This is the moving table of a belt-driven axis. Heights are above the rail's base; x is across, y along, from the table's middle; mm.

- Rail: 6 mm rods at x ±16.5, height 36; their holders reach 40.5.
- Four rollers, 17 x 8, axes at x ±27, mid-height 36, at least 40 apart along y. Each hangs on an M5 screw with a 4.99 shank and a 1 mm shim. At x -27 the screws enter eccentric nuts: head 16 x 4.8, sleeve 8, on a 1 mm washer.
- Belt anchor in each end: head 33.6 wide, 12 long, height 41.5 to 51, drawn inward 3.5 by M4 screws at x ±12.5, height 47.5. Its 5 mm guide pin slides at height 45.1. Pull 285 N. Below the head a trough, 20.8 wide, height 32.8 to 41, runs inward under the table, 37.5 long from the anchor's outer face.
- A felt, 10 high, wipes each rod at both ends: eye 7.4, tongue 5.8 wide.
- Tool plate: M5 on 62 x 69 and 54 x 20.
- Load: 15 kg, plus 100 N acting 50 above the top.
- At most 110 long, 85 wide.
- 3,000 a year.

Most of this shape runs straight along the travel, so it starts as a 6063-T6 extrusion: a 9.5 mm deck, side lands 11.5 mm thick, skirts, and a 41 mm tunnel that clears the rods by 1 mm a side. Milling does the rest.

From below, one pocket of 72.6 x 72 mm houses all four rollers and leaves 1.7 mm side walls. The skirts stay solid for 12 mm at each end and hold the felts in keyhole pockets cut slightly small.

The roller seats are 46 mm apart along the travel. On the fixed side a reamed pilot 3.5 mm deep guides each screw's shank ahead of its thread. On the other side a 16 mm counterbore leaves 4 mm of deck to clamp on and sinks the nut 2 mm below the lands.

Notches 34 mm wide and 20 mm deep take the anchors within the 96 mm length. Between them 56 mm of deck remains for the tension threads and pin holes.

CAD program (CadQuery, mm):

```python
"""Carriage. z = 0 is the deck's underside, 41.5 above the rail's base."""

import math
import cadquery as cq

M3, M4, M5 = 3, 4, 5
TAP_DRILL = {M3: 2.5, M4: 3.3, M5: 4.2}
DRILL_POINT = 140
LEAD_IN = 0.3
SMALL_R = 0.4
ROD_X = 16.5
ROD_Z = 36
CARRIAGE_L, CARRIAGE_W = 96, 76
DECK_Z, DECK_T, LAND_T, SKIRT_H = 41.5, 9.5, 11.5, 9.5
RECESS_W, TUNNEL_W = 34, 41
CARRIAGE_CHAMFER = 1.5
END_NOTCH_L = 20
BAY_X, BAY_L, BAY_R = 36.3, 72, 4  # the rollers' pockets
WIPER_Y, WIPER_X, WIPER_EYE_D, WIPER_THROAT = 42, 28, 6.6, 5
TOOL_HOLE_GRIDS = [(62, 69), (54, 20)]  # M5
TOOL_THREAD, TOOL_DRILL = 8, 10.5
ROLLER_W = 8
ROLLER_REACH = 10.5
ROLLER_X, ROLLER_Y = ROD_X + ROLLER_REACH, 23
SHIM_T = 1
SEAT_Z = ROD_Z + ROLLER_W / 2 + SHIM_T - DECK_Z
PILOT_D, PILOT_DEPTH = 5.02, 3.5  # reamed, ahead of the thread in carriage and eccentric nuts
ECCENTRIC_D = 16
ECCENTRIC_SINK = 2
ECCENTRIC_H = 4.8
SLEEVE_D = 8
WASHER_T = 1
ECCENTRIC_FLOAT = 0.2
ECCENTRIC_FLOOR = ECCENTRIC_SINK + ECCENTRIC_H + ECCENTRIC_FLOAT + WASHER_T  # below the lands
ANCHOR_SCREW_Z = 6
TENSION_SCREW_X = 12.5
TENSION_THREAD, TENSION_DRILL = 14.5, 17
PIN_Z = 3.6
PIN_GUIDE_D = 5.03
PIN_DRILL_D = 4.8
PIN_GUIDE_DEPTH, PIN_DRILL_DEPTH = 23, 24
SIDES = (1, -1)
TOOL_HOLES = [(i * w / 2, j * l / 2) for w, l in TOOL_HOLE_GRIDS for i in SIDES for j in SIDES]
FIXED_SEATS = [(ROLLER_X, j * ROLLER_Y) for j in SIDES]
ECCENTRIC_SEATS = [(-ROLLER_X, j * ROLLER_Y) for j in SIDES]


def rise(run, angle):
    return run * math.tan(math.radians(angle))


def drilled(d, depth, sized=0, sized_depth=0, mouth=LEAD_IN):
    """A blind hole from z = 0 down, with its drill point, its tapped or reamed length if it has one, and a countersunk mouth."""
    r, top_r = d / 2, (sized or d) / 2
    bore = [(top_r, -sized_depth), (r, -sized_depth)] if sized else []
    return (
        cq.Workplane("XZ")
        .polyline([(0, 0), (top_r + mouth, 0), (top_r, -mouth), *bore, (r, -depth), (0, -depth - rise(r, 90 - DRILL_POINT / 2))])
        .close()
        .revolve(360, (0, 0, 0), (0, 1, 0))
        .val()
    )


def carriage_blank():
    half, cut = CARRIAGE_W / 2, CARRIAGE_CHAMFER
    right = [(TUNNEL_W / 2, 0), (TUNNEL_W / 2, -SKIRT_H), (half, -SKIRT_H),
             (half, LAND_T - cut), (half - cut, LAND_T), (RECESS_W / 2, LAND_T), (RECESS_W / 2, DECK_T)]
    return (
        cq.Workplane("XZ")
        .polyline(right + [(-x, z) for x, z in right[::-1]])
        .close()
        .extrude(CARRIAGE_L / 2, both=True)
        .edges("|Y")
        .filter(lambda e: e.Center().z < DECK_T + 0.01)
        .fillet(SMALL_R)
    )


# chamfered corners and a notch for each belt anchor
notches = (
    cq.Workplane("XY")
    .rarray(1, CARRIAGE_L, 1, 2)
    .rect(RECESS_W, 2 * END_NOTCH_L)
    .extrude(2 * LAND_T, both=True)
)
plan = (
    cq.Workplane("XY")
    .rect(CARRIAGE_W, CARRIAGE_L)
    .extrude(LAND_T, both=True)
    .edges("|Z")
    .chamfer(CARRIAGE_CHAMFER)
    .cut(notches)
)

# pockets for rollers and wipers
pockets = (
    cq.Workplane("XY", origin=(0, 0, SEAT_Z))
    .rect(2 * BAY_X, BAY_L)
    .extrude(-SKIRT_H)
    .edges("|Z")
    .fillet(BAY_R)
)
wipers = (
    cq.Workplane("XY", origin=(0, 0, SEAT_Z))
    .rarray(1, 2 * WIPER_Y, 1, 2)
    .rect(2 * WIPER_X, WIPER_THROAT)
    .extrude(-SKIRT_H)
    .rarray(2 * WIPER_X, 2 * WIPER_Y, 2, 2)
    .circle(WIPER_EYE_D / 2)
    .extrude(-SKIRT_H)
)

carriage = carriage_blank().intersect(plan).cut(pockets).cut(wipers)

tool_hole = drilled(TAP_DRILL[M5], TOOL_DRILL, M5, TOOL_THREAD)
carriage = (
    carriage.copyWorkplane(cq.Workplane("XY", origin=(0, 0, LAND_T)))
    .pushPoints(TOOL_HOLES)
    .cutEach(lambda loc: tool_hole.moved(loc), useLocalCoords=True)
    .pushPoints(FIXED_SEATS)
    .cskHole(M5, M5 + 2 * LEAD_IN, 90)
    .pushPoints(ECCENTRIC_SEATS)
    .cboreHole(SLEEVE_D, ECCENTRIC_D, ECCENTRIC_FLOOR)
    .pushPoints(ECCENTRIC_SEATS)
    .cskHole(ECCENTRIC_D, ECCENTRIC_D + 2 * LEAD_IN, 90, ECCENTRIC_SINK)
)

# pilots for the roller screws
seat = cq.Plane(origin=(0, 0, SEAT_Z), xDir=(1, 0, 0), normal=(0, 0, -1))
carriage = (
    carriage.copyWorkplane(cq.Workplane(seat))
    .pushPoints(FIXED_SEATS)
    .cskHole(PILOT_D, PILOT_D + 2 * LEAD_IN, 90, PILOT_DEPTH)
)

tension_hole = drilled(TAP_DRILL[M4], TENSION_DRILL, M4, TENSION_THREAD)
pin_hole = drilled(PIN_DRILL_D, PIN_DRILL_DEPTH, PIN_GUIDE_D, PIN_GUIDE_DEPTH)
for end in SIDES:
    wall = cq.Plane(origin=(0, end * (CARRIAGE_L / 2 - END_NOTCH_L), 0), xDir=(-end, 0, 0), normal=(0, end, 0))
    carriage = (
        carriage.copyWorkplane(cq.Workplane(wall))
        .pushPoints([(i * TENSION_SCREW_X, ANCHOR_SCREW_Z) for i in SIDES])
        .cutEach(lambda loc: tension_hole.moved(loc), useLocalCoords=True)
        .pushPoints([(0, PIN_Z)])
        .cutEach(lambda loc: pin_hole.moved(loc), useLocalCoords=True)
    )

result = carriage
```
